In a survey drone the battery's panel socket sits in the middle of a thin upright plywood former, and each plugging and unplugging loads it with up to 50 N fore and aft. This part leads that load from the former into two side plates whose inner faces are 152 mm apart. With the former's rear face and the socket's centre as datums, all three plates are 2 mm thick and have slots of 12.3 x 2.3 mm centred 10 mm below the socket, the former's on the centreline and the side plates' 9 mm behind the former; the socket's flange reaches down to 8.5 mm below its centre, and the camera starts 41 mm behind the former. The bay is dry, and the yearly need is 2,000.

The load lies in a horizontal plane, so a flat strip on edge to it is the stiffest simple answer: it works as a beam 152 mm long, loaded in the middle. I laser-cut it from 2 mm plywood, which fits the slots and glues to the same wood.

At 50 N the bending moment is 50 x 152 / 4 = 1,900 N mm. A strip 18 mm deep has a section modulus of 2 x 18² / 6 = 108 mm³, so the stress is 18 MPa. At 12 mm deep it would be 40 MPa, too near what thin plywood bears.

Three tabs, each 12 mm wide and 2 mm long, enter the slots with 0.3 mm of play and locate the strip while the glue sets. Its top lies 0.5 mm under the socket's flange.

The model, in FreeCAD:

```python
"""Socket brace. It lies flat behind the front former, just under the battery socket, and leads the plug's push and pull into both side plates.
y runs aft, with the former's rear face at y = 310; z = 0 is the strip's underside, 11 below the socket's centre."""

import FreeCAD as App
import Part
from FreeCAD import Vector

PLY = 2
FORMER_Y = (308, 456)
FORMER_HALF = 78
BRACE_W = 18
BRACE_TAB = 12

BETWEEN = (FORMER_Y[0] + PLY, FORMER_Y[1])
BRACE_Y = BETWEEN[0] + BRACE_W / 2

strip = Part.makeBox(2 * (FORMER_HALF - PLY), BRACE_W, PLY,
                     Vector(-(FORMER_HALF - PLY), BRACE_Y - BRACE_W / 2, 0))
side_tabs = Part.makeBox(2 * FORMER_HALF, BRACE_TAB, PLY,
                         Vector(-FORMER_HALF, BRACE_Y - BRACE_TAB / 2, 0))
front_tab = Part.makeBox(BRACE_TAB, BETWEEN[0] - FORMER_Y[0], PLY,
                         Vector(-BRACE_TAB / 2, FORMER_Y[0], 0))

result = strip.multiFuse([side_tabs, front_tab]).removeSplitter()
Part.show(result)
```
